- Outboard half of a small right-angle gearmotor's case; greased, indoors; 20,000 a year.
- Datum: output shaft axis; outer face z = 0; motor towards -x.
- The other half meets it at z = 9.4, outline x -27 to 11.3, 22.5 wide. Beyond that outline it has a neck round the motor, to x = -37.5, and half of a 3 mm thick lug, 5.4 wide, to x = 17, with a 3 mm hole at x = 14.3. It has 1.5 mm pegs, 2 high, at (8, ±8). Its 2 mm tapping screws at (-23.7, ±5.3) reach 6.5 past the seam.
- Shaft 5.4 mm, 200 rpm, 20 N radial at worst. Largest gear on it: radius 9.3, near the seam. Gear ends reach z = 2.3.
- Steel gear pin 1.5 mm at x = -11.25, ending at z = 0.9.
- Motor 20.1 mm round, 15.1 across flats, axis on the seam, face at x = -26.8, front boss 6 mm.
- Two M3 screws pass through at (-20.5, ±8.75).
- A strap lies over the motor end at z = 0.65, with a 3.4 x 5.2 window centred on x = -33. It must not pull off towards -x.

At 20,000 a year this is an ABS moulding, drawn towards the seam with 0.7 degrees of draft. A 1.3 mm wall leaves 0.65 mm between the largest gear and the side walls at the seam.

The shaft runs straight in the plastic. A boss inside and a 0.5 mm collar outside make the bush 2.7 mm long, so 20 N presses with 20 / (5.4 x 2.7) = 1.4 MPa. Its 5.6 mm bore gives 0.2 mm of play. The bosses stop at z = 2.2, 0.1 mm short of the nearest gear end.

The pin sits in a blind 1.54 mm hole, so the outer face stays closed. The screw holes are blind too, 1.5 mm across and 8.1 deep for 6.5 mm of screw.

Behind the gear room a neck wraps half the motor with 0.1 mm of play. A hook on its flat, 1.5 mm high, has a ramp on the motor side and a square face on the other. The strap slides on and can't slide back.

The part in CadQuery (millimetres):

```python
"""Outer shell."""

import math
import cadquery as cq

SIDES = (-1, 1)
DRAFT, PIN_DRAFT = 0.7, 0.55  # degrees, on moulded walls and in cored holes
SLOPE = math.tan(math.radians(DRAFT))
PILOT = 1.6
BOX_W = 22.5  # width of the case along y, at the seam
BOX_T, BOX_NOSE, BOX_TAIL, BOX_R, BOX_WALL = 18.8, 11.3, -27, 5, 1.3
SEAM = BOX_T / 2
NECK_END, NECK_R, NECK_T = -37.5, 11.2, 17.5
MOUNT_X, MOUNT_PITCH, MOUNT_HOLE = -20.5, 17.5, 3.1  # TT gearmotor pattern for two M3 screws
CASE_SCREW = (-23.7, 5.3)
PEG_AT, PEG_D, PEG_H = (8, 8), 1.5, 2
LUG_X, LUG_W, LUG_T = 14.3, 5.4, 3
HOOK_X, HOOK, HOOK_H, HOOK_RAMP = -32.6, (2.6, 4.6), 1.5, 1.8
COLLAR_D = 8
COLLAR_H = 0.5
SHAFT_D = 5.4
RUN_PLAY = 0.2
PIN_X = -11.25
PIN_D = 1.5
PIN_L = 18
PIN_Z = -0.1
THIRD_Z = (12.4, 14.1, 16.5)
END_PLAY = 0.1
MOTOR_FACE = -26.8
MOTOR_D = 20.1
MOTOR_T = 15.1
MOTOR_BOSS_D = 6
MOTOR_PLAY = 0.1


def flatted(d, across):
    """A circle with two flats, which face along x."""
    return cq.Sketch().circle(d / 2).rect(across, d + 1, mode="i")


def along_motor(x, z=SEAM):
    """A workplane across the motor; the flats of a section on it face along z."""
    return cq.Workplane(cq.Plane((x, 0, z), (0, 0, 1), (1, 0, 0)))


def gearbox_plan(inset):
    tail = BOX_TAIL if not inset else MOTOR_FACE + inset
    return (
        cq.Sketch()
        .push([((BOX_NOSE - inset + tail) / 2, 0)])
        .rect(BOX_NOSE - inset - tail, BOX_W - 2 * inset)
        .reset()
        .vertices(">X")
        .fillet(BOX_R - inset)
        .reset()
        .vertices("<X")
        .fillet(1)
        .reset()
    )


def cones(points, z, foot, top, height):
    """Upright cones which stand on the height z."""
    cone = cq.Solid.makeCone(foot, top, height)
    return cq.Workplane(origin=(0, 0, z)).pushPoints(points).eachpoint(lambda loc: cone.moved(loc), True)


def cored(points, z, d, depth):
    """Moulded holes from z up, which widen by the least draft."""
    return cones(points, z, d / 2, d / 2 + depth * math.tan(math.radians(PIN_DRAFT)), depth)


def half_space(origin, normal):
    """A block on the side of a plane to which its normal points."""
    return cq.Workplane(cq.Plane(origin, normal=normal)).rect(200, 200).extrude(100)


def both_sides(x, y):
    return [(x, s * y) for s in SIDES]


def gearbox_half(bush_top, pin_top):
    """What the two shells share. The outer face lies on z = 0, the seam on z = SEAM."""
    seam = cq.Plane((0, 0, SEAM), (1, 0, 0), (0, 0, -1))  # looks down into the shell

    room = (
        cq.Workplane(seam)
        .placeSketch(gearbox_plan(BOX_WALL))
        .extrude(SEAM - BOX_WALL, taper=DRAFT)
        .cut(cones([(0, 0)], BOX_WALL, 3.9, 3.8, bush_top - BOX_WALL))
        .cut(cones([(PIN_X, 0)], BOX_WALL, 2, 1.9, pin_top - BOX_WALL))
    )
    for x, y, foot, top in (
        (MOUNT_X, MOUNT_PITCH / 2, 2.85, 2.7),
        (*CASE_SCREW, 3.2, 2.2),
        (*PEG_AT, 1.85, 1.7),
        (MOTOR_FACE + 2.5, BOX_W / 2 - 2.5, 2.3, 2.2),  # ties the two bosses to the corner
    ):
        room = room.cut(cones(both_sides(x, y), BOX_WALL, foot, top, SEAM - BOX_WALL))

    pocket = (
        along_motor(NECK_END)
        .placeSketch(flatted(MOTOR_D + MOTOR_PLAY, MOTOR_T + MOTOR_PLAY))
        .extrude(MOTOR_FACE + 1 - NECK_END)
        .intersect(half_space((MOTOR_FACE, 0, SEAM - MOTOR_T / 2), (-1, 0, SLOPE)))
    )

    neck = (
        along_motor(NECK_END)
        .placeSketch(flatted(2 * NECK_R, NECK_T))
        .extrude(BOX_TAIL + 1 - NECK_END)
    )
    lug = (
        cq.Workplane(origin=(LUG_X - 0.6, 0, SEAM - LUG_T / 2))
        .rect(LUG_W + 1.2, LUG_W)
        .extrude(LUG_T / 2)
        .edges("|Z")
        .fillet(1)
        .faces(">Z")
        .workplane(origin=(LUG_X, 0, SEAM))
        .hole(3)
    )
    hook = (  # hook, with a ramp for the strap
        cq.Workplane("XZ", origin=(HOOK_X - HOOK[0] / 2, 0, SEAM - NECK_T / 2))
        .polyline([(0, 0), (HOOK_RAMP, -HOOK_H), (HOOK[0], -HOOK_H), (HOOK[0], 0)])
        .close()
        .extrude(HOOK[1] / 2, both=True)
    )

    return (
        cq.Workplane(seam)
        .placeSketch(gearbox_plan(0))
        .extrude(SEAM, taper=DRAFT)
        .faces("<Z")
        .edges()
        .fillet(0.6)
        .union(neck)
        .union(lug)
        .union(hook)
        .intersect(half_space((0, 0, SEAM), (0, 0, -1)))
        .cut(room)
        .intersect(half_space((NECK_END, 0, SEAM), (1, 0, SLOPE)))
        .cut(pocket)
        .cut(along_motor(MOTOR_FACE).circle(MOTOR_BOSS_D / 2 + 0.05).extrude(BOX_WALL + 0.5))
        .cut(cored(both_sides(MOUNT_X, MOUNT_PITCH / 2), 0, MOUNT_HOLE, SEAM))
        .cut(cored(both_sides(MOTOR_FACE + 2.4, MOUNT_PITCH / 2), SEAM / 3, 1.8, SEAM))  # cores out the corners
        .cut(cored([(0, 0)], 0, SHAFT_D + RUN_PLAY, SEAM))
    )


inside = BOX_T - THIRD_Z[2] - END_PLAY
collar = cq.Workplane().circle(COLLAR_D / 2).circle((SHAFT_D + RUN_PLAY) / 2).extrude(-COLLAR_H)
pin_hole = (
    cq.Workplane(origin=(PIN_X, 0, BOX_T - PIN_Z - PIN_L))
    .circle(PIN_D / 2 + 0.02)
    .extrude(SEAM)
)
shell = (
    gearbox_half(inside, inside)
    .union(collar)
    .cut(pin_hole)
    .cut(cored(both_sides(*CASE_SCREW), BOX_WALL, PILOT - 0.1, SEAM))
    .cut(cored(both_sides(*PEG_AT), SEAM - 2 * PEG_H, PEG_D + 0.05, 2 * PEG_H))
)

result = shell
```
